In a robot servo's gearbox, this pinion drives the output wheel and turns together with a larger wheel on the same fixed pin. Distances run along the pin from the face of the bush at its front end.

- Pin: hardened, 2 mm m6. The pinion turns on it, greased, at up to 235 rpm.
- Larger wheel: bore 4.4 mm H6, from 0.3 to 2.3 mm. It brings in 0.54 N m at stall and is 14.8 mm across.
- Output wheel: 42 teeth, module 0.4, 20 degrees, shift -0.35, on 11 mm centres, from 2.9 to 6.1 mm. Tooth force 210 N.
- The next gear on the pin ends at 6.15 mm. No tooth may rub on the bush.

Make 20,000 a year.

On 11 mm centres at module 0.4, a 42-tooth mate leaves 13 teeth. Bending is 210 / (3.2 x 0.4 x 0.35), about 470 MPa, so the pinion is case-hardened steel. A shift of +0.35 matches the mate and thickens the roots, with 1.2 mm of metal left over the bore.

It is hobbed apart from its wheel, as a hob couldn't run out beside a disc 14.8 mm across. The wheel is pressed on a 4.425 mm stub, 0.025 tight, and stops against the ends of the teeth. How much torque that fit holds at its loosest must be tested.

The stub is 2.2 mm long, so 0.2 mm stands out of the wheel as a plain face toward the bush. The whole piece is 6 mm long. The bore is reamed to 2.03 mm before hardening, since it is too small to grind cheaply.

CAD program (CadQuery, mm):

```python
"""Pinion 3. The end of its stub lies on z = 0, 0.1 mm from the face of the bush, and z runs away from the bush."""

import math
import cadquery as cq

DECK = 14.5  # top of the gear deck
SHIFT, BACKLASH = 0.35, 0.02  # each hobbed gear's teeth are thinned by the backlash
PINION_3 = (0.4, 13, SHIFT, 20)  # module, teeth, shift, angle
END_PLAY = 0.1
GEAR_GAP = 0.6  # between gears that pass over each other: end play takes 0.25 of it at most, and the rest is for tilt and tolerances
TOOTH_BREAK = 0.1
PRESS_3 = 0.025
PIN_BORE = 2.03
BUSH_PROUD = 0.1
WHEEL_1_W, WHEEL_2_W, WHEEL_3_W, OUTPUT_WHEEL_W = 1, 1.4, 2, 3.2
STUB_3_D = 4.4
STUB_PROUD = 0.2  # a pinion's end stands out of its wheel as the thrust face
GEAR_1_Z = DECK + BUSH_PROUD + END_PLAY
WHEEL_1_Z = GEAR_1_Z + STUB_PROUD
WHEEL_2_Z = WHEEL_1_Z + WHEEL_1_W + GEAR_GAP
GEAR_3_Z = WHEEL_2_Z + WHEEL_2_W + GEAR_GAP
WHEEL_3_Z = GEAR_3_Z + OUTPUT_WHEEL_W + GEAR_GAP
TRAIN_TOP = WHEEL_3_Z + WHEEL_3_W + STUB_PROUD


def tooth_outline(gear, z, backlash=BACKLASH):
    """Involute spur teeth at height z, one of them on +X."""
    module, teeth, shift, angle = gear
    angle = math.radians(angle)
    base = module * teeth / 2 * math.cos(angle)
    root = module * (teeth - 2.5 + 2 * shift) / 2
    tip = module * (teeth + 2 + 2 * shift) / 2
    thick = (math.pi / 2 + 2 * shift * math.tan(angle) - backlash / module) / teeth + math.tan(angle) - angle

    def polar(r, a):
        return r * math.cos(a), r * math.sin(a)

    def flank(r, side, turn):
        roll = math.acos(min(base / r, 1))
        half = thick - math.tan(roll) + roll
        return polar(r, turn + side * half)

    start = max(base, root)
    radii = [start + (tip - start) * k / 4 for k in range(5)]
    pitch = 2 * math.pi / teeth
    outline = cq.Workplane("XY", origin=(0, 0, z)).moveTo(*flank(root, -1, 0))
    for tooth in range(teeth):
        turn = tooth * pitch
        outline = (
            outline.lineTo(*flank(start, -1, turn))
            .spline([flank(r, -1, turn) for r in radii[1:]], includeCurrent=True)
            .threePointArc(polar(tip, turn), flank(tip, 1, turn))
            .spline([flank(r, 1, turn) for r in radii[-2::-1]], includeCurrent=True)
            .lineTo(*flank(root, 1, turn))
            .threePointArc(polar(root, turn + pitch / 2), flank(root, -1, turn + pitch))
        )
    return outline.close()


stub_d = STUB_3_D + PRESS_3
stub_l = WHEEL_3_W + STUB_PROUD
length = TRAIN_TOP - GEAR_3_Z

stub = (
    cq.Workplane("XY")
    .cylinder(stub_l, stub_d / 2, centered=(True, True, False))
    .faces("<Z")
    .edges()
    .chamfer(STUB_PROUD, TOOTH_BREAK)
)
teeth = tooth_outline(PINION_3, stub_l).extrude(length - stub_l)

result = stub.union(teeth).faces(">Z").workplane(origin=(0, 0, length)).hole(PIN_BORE)
```
